Where a moving cable leaves the sealed ABS housing of a robotic fish, something must hold its seals in line and keep water out.

Datum: the cable's axis, with 0 at the housing's outer wall and plus outward.

- Housing: a socket 6 mm wide and 5.6 deep, with a cone at its floor and a 2.2 mm passage beyond. Outside there are 7.75 mm across for the part.
- Cable: 1.5 mm over a smooth jacket. It moves about 4 mm each way at 3.5 Hz, 5 mm at most, and arrives up to 3° off straight, with 93 N of pull at worst.
- Seals: two O-rings, 1.5 bore and 1.5 cord, to be squeezed by about a fifth.
- Bushes: three, 3.82 wide and 2 long, one on each side of each ring.
- Outside: soft gel, poured round the part. It must not tear at corners.
- The joint to the housing must be watertight for good, in 0.5 m of water.
- Ten a year.

Because the housing is ABS, I make the guide of ABS too and weld it in with solvent. The joint then seals along the whole spigot, 5.95 wide and 5.5 long, with no further gasket. The side force is small: 93 × sin 3° = 5 N.

The gland is 3.85 mm wide. Round a 1.5 mm jacket this leaves 1.175 for a 1.5 cord, a squeeze of 22%. It is 10.1 deep and takes bush, ring, bush, ring, bush in a row, with 2.3 mm for each ring. The last bush stands 0.5 proud, so the cone in the socket's floor shuts the stack in.

The gland opens at the inner end, away from the solvent on the spigot's flank. At the outer end a wall of 1.4 mm remains, with a 2.2 mm way for the cable. The outer head is 7.5 wide and 6 long, rounded by 2 mm for the gel.

Turning makes spigot and gland in one chucking, so they run true.

CAD program (build123d, mm):

```python
"""Cable guide."""

from build123d import *

GUIDE_D, GUIDE_L, GUIDE_R, LEAD_IN = 7.5, 6, 2, 0.4
SOCKET_D = 6
SOCKET_L = 5.6
SOCKET_LEAD_IN = 0.3
SPIGOT_D, SPIGOT_L = SOCKET_D - 0.05, SOCKET_L - 0.1  # ABS in ABS, solvent-welded over its whole length
GLAND_D, GLAND_L, GLAND_LEAD_IN = 3.85, 2.3, 0.3  # 22% squeeze (15 to 27 at the limits of cord and jacket), 73% fill, the rest grease
BUSH_L = 2
BUSH_PROUD = 0.5
BUSH_Z = [k * (BUSH_L + GLAND_L) - SPIGOT_L - BUSH_PROUD for k in range(3)]
CABLE_WAY = 2.2  # through the guide's nose and the socket's floor
BOTTOM = (Align.CENTER, Align.CENTER, Align.MIN)
TOP = (Align.CENTER, Align.CENTER, Align.MAX)


def guide_outline():
    with BuildPart() as part:
        Cylinder(GUIDE_D / 2, GUIDE_L, align=BOTTOM)
        fillet(part.edges().group_by(Axis.Z)[-1], GUIDE_R)
    return part.part


with BuildPart() as guide:
    add(guide_outline())
    Cylinder(SPIGOT_D / 2, SPIGOT_L, align=TOP)
    chamfer(guide.edges().group_by(Axis.Z)[0], SOCKET_LEAD_IN)
    with Locations(Pos(0, 0, -SPIGOT_L) * Rot(180, 0, 0)):  # for bushes and O-rings; it opens inside the hull, away from the cement
        CounterSinkHole(GLAND_D / 2, GLAND_D / 2 + GLAND_LEAD_IN, SPIGOT_L + BUSH_Z[-1] + BUSH_L, 90)
    with Locations((0, 0, GUIDE_L)):
        CounterSinkHole(CABLE_WAY / 2, CABLE_WAY / 2 + LEAD_IN, GUIDE_L, 90)

result = guide.part
```
